Paint mist and wash water must not get under the cap that covers a robot joint's electronics. The cap's rim, 156 mm outside and 3 mm wide, faces a flat metal plate of the same diameter; three M3 screws at 73 mm radius, 120° apart, draw it down through columns 9 mm thick until round stops, 5.7 mm across, hold it 1.4 mm off the plate. What fills that gap must seal again after the cap has been off, and 120 are used a year.

The gap is fixed at 1.4 mm, so the seal must be soft and thicker than that. Closed-cell EPDM foam of 2 mm is squeezed by 0.6 mm, or 30%. That is enough to follow small errors in a flat rim, and the stops keep a fitter from crushing it. Closed cells don't soak up water.

The shape is a ring, 156 mm outside and 150 mm inside, as wide as the rim. At each screw it grows into a round pad of 9.8 mm, a little larger than the column above it. A 5.8 mm hole in the pad clears the stop by 0.05 mm all round, which also holds the thin ring in place while the cap goes on.

It is cut from flat sheet in one piece, so there is no joint to leak. An O-ring would need a groove, and a 3 mm rim has no room for one.

CAD program (CadQuery, mm):

```python
"""Large gasket."""

import math
import cadquery as cq

head, cap_wall = 156, 3
GASKET_T = 2
CAP_STOP = 5.7
POST_ANGLES = (60, 180, 300)
column_r = head / 2 - 5


def round_of(d, angles):
    """Points on a bolt circle."""
    return [(d / 2 * math.cos(math.radians(a)), d / 2 * math.sin(math.radians(a))) for a in angles]


posts = cq.Workplane("XY").pushPoints(round_of(2 * column_r, POST_ANGLES))

result = (
    cq.Workplane("XY")
    .circle(head / 2)
    .circle(head / 2 - cap_wall)
    .extrude(GASKET_T)
    .union(posts.circle(4.9).extrude(GASKET_T))
    .cut(posts.circle(CAP_STOP / 2 + 0.05).extrude(GASKET_T, combine=False))
)
```
